- Covers a parts washer's tub, and in a fire falls on its rim to smother the flame.
- Datum: the rim's top. The rim is 718 x 483 mm outside, with 66.5 mm corners and a flat landing 11 mm wide.
- Hinge: axis 3.4 mm up and 7 mm behind the rim; knuckles 6.7 mm in diameter. The lower leaf, 1.21 mm thick, lies on the rear rim. The upper leaf needs a flat 13 mm wide, starting 9.5 mm ahead of the axis.
- A stiffener, 664 x 80 mm and 14 mm deep, goes under the lid's middle and must stay above the rim.
- A stay holds the lid at 60° with 5.0 N m about the hinge. Stiffener, leaf and stay bracket use 0.5 N m of it.
- Room: 850 mm between the cart's handles; a switch box on the right wall reaches to 15 mm below the rim.
- Volume: 4,000 a year.

Weight sets the gauge, as the stay has 4.5 N m left for this shell. In 0.76 mm steel it weighs about 2.35 kg, and 23 N x 0.12 m = 2.8 N m. In 1.21 mm it would need 4.4 N m and leave no margin.

So thin a sheet needs shape. The middle is raised 15.2 mm inside a flat border, which stiffens it and gives that depth for the stiffener. The border lands on the rim at the front and passes 1.4 mm above it at the back, clear of the lower hinge leaf.

A skirt hangs 7 mm below the border and covers the landing from the side, 6.7 mm clear of the rim at each end. Its edge turns outwards, so no cut edge faces the rim. At the back the lid is trimmed 9.5 mm ahead of the hinge axis, as a skirt along the back would run into the knuckles.

Panel and skirt are drawn from DC01 in one stroke, with 80 mm outer corners, then trimmed. The lid is painted black.

CAD program (build123d, mm):

```python
"""Lid, drawn upside down: z = 0 is the raised panel's outer face and z runs down towards the tub.

The border's underside is z = 16, which at the back lies 1.4 mm above the rim's top.
The hinge is on the +y side, with its axis at y = 253.5.
"""

from build123d import *

GA22 = 0.76
LIP_RADIUS = 2
LID_L = 740
LID_W = 510
LID_CORNER = 80
LID_EDGE = 3
LID_SKIRT, LID_FLARE, LID_BACK = 8, 3.5, 244
LID_H = 16
LID_BORDER = 28
PANEL_EDGE = 9


def drawn(length, width, height, corner, edge, t, flange=None, rim_radius=3, lip=0):
    """A drawn pan, floor on z = 0, with an optional flange and a lip turned down from it."""
    with BuildPart() as pan:
        if flange:
            rounding = corner + (flange[1] - width) / 2
            with BuildSketch(Plane.XY.offset(height)):
                RectangleRounded(*flange, rounding)
            extrude(amount=-(lip or t))
            if lip:
                with BuildSketch(Plane.XY.offset(height - t)):
                    RectangleRounded(flange[0] - 2 * t, flange[1] - 2 * t, rounding - t)
                extrude(amount=-lip, mode=Mode.SUBTRACT)
        for inset, mode in ((0, Mode.ADD), (t, Mode.SUBTRACT)):
            with BuildSketch(Plane.XY.offset(inset)):
                RectangleRounded(length - 2 * inset, width - 2 * inset, corner - inset)
            extrude(amount=height - inset, mode=mode)
        blends = [(0, edge), (t, edge - t)] + ([(height - t, rim_radius - t), (height, rim_radius)] if flange else [])
        for z, radius in blends:
            face = pan.faces().filter_by(Plane.XY).filter_by_position(Axis.Z, z - 0.01, z + 0.01)[0]
            fillet(face.inner_wires()[0].edges() if z > t else face.edges(), radius)
        if lip:
            for level, radius in ((-2, LIP_RADIUS - t), (-1, LIP_RADIUS)):
                fillet(pan.faces().filter_by(Plane.XY).sort_by(Axis.Z)[level].outer_wire().edges(), radius)
    return pan.part


def lid_shell(stock=0):
    """A raised panel in a flat border; the skirt's edge is turned out, so that no cut edge faces the rim."""
    def size(inset):
        return LID_L - 2 * inset, LID_W - 2 * inset

    seam = LID_BORDER / 2
    with BuildPart() as shell:
        with Locations((0, 0, LID_H - GA22)):
            add(drawn(*size(LID_FLARE), LID_SKIRT, LID_CORNER - LID_FLARE, LID_EDGE, GA22, size(-stock)))
        with BuildSketch():
            RectangleRounded(*size(seam), LID_CORNER - seam)
        extrude(amount=LID_H, mode=Mode.SUBTRACT)
        add(drawn(*size(LID_BORDER), LID_H, LID_CORNER - LID_BORDER, PANEL_EDGE, GA22, size(seam)))
    return shell.part


with BuildPart() as lid:
    add(lid_shell())
    split(bisect_by=Plane.XZ.offset(-LID_BACK))  # trimmed back along the hinge

result = lid.part
```
